Live screw ends at the back of a charging block must be covered, because the battery's steel case is close behind.

Take the middle of the block's back face as datum. The face is 140 x 28 mm. It has two open wells, each 30 mm wide and 18 mm high, centred 30 mm to either side, with the charging nuts inside. Leads leave the wells sideways through channels in the block, 8 mm high and 8 mm deep, which are open in the back face all the way to the block's ends. Two M4 threads, 10 mm deep, lie 8 mm to either side of the datum. The battery's case is 13 mm behind the face.

The circuit is 48 V at 25 A. The robot shakes, and the battery may be pushed about during service. We use 1,500 a year.

The part only has to insulate and stay put, so a flat plate is enough. Polycarbonate sheet, 2 mm thick, insulates 48 V with ease and doesn't crack when a battery is pushed against it. A die cuts outline and holes in one stroke, which is cheaper than a mould for so plain a shape.

It is 100 x 28 mm. The wells end 45 mm from the middle, so the cover laps them by 5 mm at each end and also by 5 mm above and below. The last 20 mm of each channel stay open, and the insulated leads come out there. The corners have a radius of 3 mm.

Two 4.5 mm holes, 16 mm apart, match the threads between the wells. Two screws keep the plate from turning, where one would not. With the plate on, 11 mm remain to the battery's case, and the low screw heads take about 2 mm of that.

The part in build123d (millimetres):

```python
"""Terminal cover."""

import functools
from build123d import *

SIDES = (1, -1)
TERMINAL_COVER, TERMINAL_COVER_R, TERMINAL_COVER_SCREWS = (100, 28, 2), 3, [(s * 8, 0) for s in SIDES]
M5_CLEAR = 5.5
CLEAR = {3: 3.4, 4: 4.5, 5: M5_CLEAR, 6: 6.6, 8: 9, 10: 11}


@functools.cache
def make_terminal_cover():
    """It shuts both wells, 11 from the battery's case."""
    with BuildPart() as cover:
        with BuildSketch():
            RectangleRounded(*TERMINAL_COVER[:2], TERMINAL_COVER_R)
            with Locations(*TERMINAL_COVER_SCREWS):
                Circle(CLEAR[4] / 2, mode=Mode.SUBTRACT)
        extrude(amount=TERMINAL_COVER[2])
    return cover.part


result = make_terminal_cover()
```
